We need a seal between the plastic collar of a filter fan and a painted cabinet wall, to keep out dust and splashes (IP54).

Take the floor of the collar's groove as datum. The groove is a square ring, 304.8 mm across its outer wall and 296 mm across its inner wall, 2 mm deep. Its corners are clipped by 4 mm outside and 2.5 mm inside. Snap latches near the corners hold the flat wall 2.5 to 3.3 mm from the groove floor, depending on the sheet.

Between the latches only the collar's stiffness presses on the seal, so it must push back gently. It stays compressed for years, in air up to 50 °C. Make 10,000 a year.

The seal must fill a gap that varies by 0.8 mm without bowing a plastic collar. That calls for a soft, tall section, so it is polyurethane foam with a closed skin.

At 5 mm high, it is squeezed by 34% when the wall stands at 3.3 mm and by 50% at 2.5 mm. It is 4 mm wide and 304.4 mm square outside, which leaves 0.2 mm to each groove wall.

Radii of 1.8 mm on both edges of the wall side make a dome. It touches on a narrow line first and pushes back less than a square bead. The back stays flat for gluing and serves as the parting face of the closed mould.

The ring is endless, because a butt joint would be a leak path. Its 7 mm outer corner radius clears the groove's clipped corners.

CAD program (CadQuery, mm):

```python
"""Gasket. A domed bead, which pushes back less than a square one.

z = 0 is the crest of the dome, toward the wall; the flat back, at z = 5, lies on the groove's floor.
"""

import cadquery as cq

collar = 307
collar_rim = 1.1
gasket, gasket_w, gasket_t, gasket_r = collar - 2 * collar_rim - 0.4, 4, 5, 7

opening = (
    cq.Workplane("XY")
    .rect(gasket - 2 * gasket_w, gasket - 2 * gasket_w)
    .extrude(gasket_t)
    .edges("|Z")
    .fillet(gasket_r - gasket_w)
)

result = (
    cq.Workplane("XY")
    .rect(gasket, gasket)
    .extrude(gasket_t)
    .edges("|Z")
    .fillet(gasket_r)
    .cut(opening)
    .faces("<Z")
    .edges()
    .fillet(gasket_w / 2 - 0.2)
)
```
